An actuator hangs between two frame plates and rocks through about 3 degrees on two stub pins, one each side. That makes 800 pins a year.

All distances are from the actuator's mid-plane. Its aluminium cap offers a flat seat, 6 mm across, at 9.2 mm, with a 4 mm hole going inward from it. The hole opens into a cavity with live wires at 5.5 mm, and nothing may stick out there. The frame plate has a plain 5 mm hole, from 10 mm to its outer face at 17 mm. Other things are mounted close by, so the pin must not stand out of that face.

At a motor stall each pin carries 121 N across its axis. Once both plates are screwed on, they keep the actuator in place sideways. The joint gets a little grease and sees wet grass.

The pin steps from a press shank to a journal, and the step seats on the cap's flat, so its depth needs no gauge. The shank is 4.03 mm for the 4 mm hole and 3.7 mm long, which ends it flush with the cavity.

The journal is 4.94 mm, a running fit in 5 mm, and ends at 16.5 mm, half a millimetre inside the plate's outer face. A generous chamfer helps the plate over it in assembly. No clip is needed, since the plates trap the actuator.

Bending is worst at the step: 121 N at about 4 mm gives 484 N mm, or 75 MPa on the 4 mm shank. That is light for steel, so I choose stainless 303 for the damp. It turns easily and needs no plating.

The part in build123d (millimetres):

```python
"""Hanger pin. Its shoulder lies on z = 0; the shank is pressed into the cap."""

from build123d import *

LEAD_IN = 0.3
POST_PLAY = 0.06
PRESS = 0.03
HANGER_D = 5
HANGER_SHANK_D = 4
HANGER_SEAT_X = 9.2
HANGER_SHANK_L = 3.7
HANGER_END_X = 16.5


def section(points):
    """The half section of a turned piece, from (radius, height) points."""
    with BuildSketch(Plane.XZ) as half:
        with BuildLine():
            Polyline(points, close=True)
        make_face()
    return half.sketch


shank, journal, end = (HANGER_SHANK_D + PRESS) / 2, (HANGER_D - POST_PLAY) / 2, HANGER_END_X - HANGER_SEAT_X
with BuildPart() as pin:
    revolve(section([(0, -HANGER_SHANK_L), (shank - LEAD_IN, -HANGER_SHANK_L), (shank, LEAD_IN - HANGER_SHANK_L), (shank, 0), (journal, 0),
                     (journal, end - 2 * LEAD_IN), (journal - 2 * LEAD_IN, end), (0, end)]), Axis.Z)

result = pin.part
```
